A robot's hollow iron base stands on a flat steel stand, and its underside needs a removable closure that keeps wet grinding dust away from the cables inside. Measured from the base's underside, there is a round recess 254 mm across and 10 mm deep, with an opening of 220 mm in its floor. The floor has twelve M5 threads on a 236 mm circle, and four open 8 mm holes on a 238 mm circle, at 45° to the base's axes, which must be covered as well. A 1 mm rubber gasket, squeezed to 0.8 mm, lies on the floor. Nothing may project below the underside. The closure carries no load besides the gasket's pressure. Yearly need: 900.

A flat disc does this job, so I laser cut it from S235 sheet and paint it; no tool is needed. At 252 mm across it drops into the recess with 1 mm to spare all round, and covers both the opening and the four 8 mm holes.

The screws stand 62 mm apart along their circle, and the sheet has to press the gasket between them. I take 5 mm of thickness for that. With the squeezed gasket above it, the plate's lower face ends 4.2 mm inside the base. Low button heads of M5 are 2.75 mm high, so they clear the stand by about 1.4 mm without countersinks. The twelve holes are plain 5.5 mm clearance holes.

The part in CadQuery (millimetres):

```python
"""Bottom plate."""

import cadquery as cq

GAP = 0.8
BOTTOM_D, BOTTOM_RECESS, BOTTOM_T = 252, 10, 5
BOTTOM_SCREWS = 12  # M5
SCREW_CIRCLE = 236
CLEARANCE_HOLE = 5.5

seat = BOTTOM_RECESS - GAP - BOTTOM_T  # the heads bear at this level

plate = (
    cq.Workplane("XY", origin=(0, 0, seat))
    .circle(BOTTOM_D / 2)
    .polarArray(SCREW_CIRCLE / 2, 0, 360, BOTTOM_SCREWS)
    .circle(CLEARANCE_HOLE / 2)
    .extrude(BOTTOM_T)
)

result = plate
```
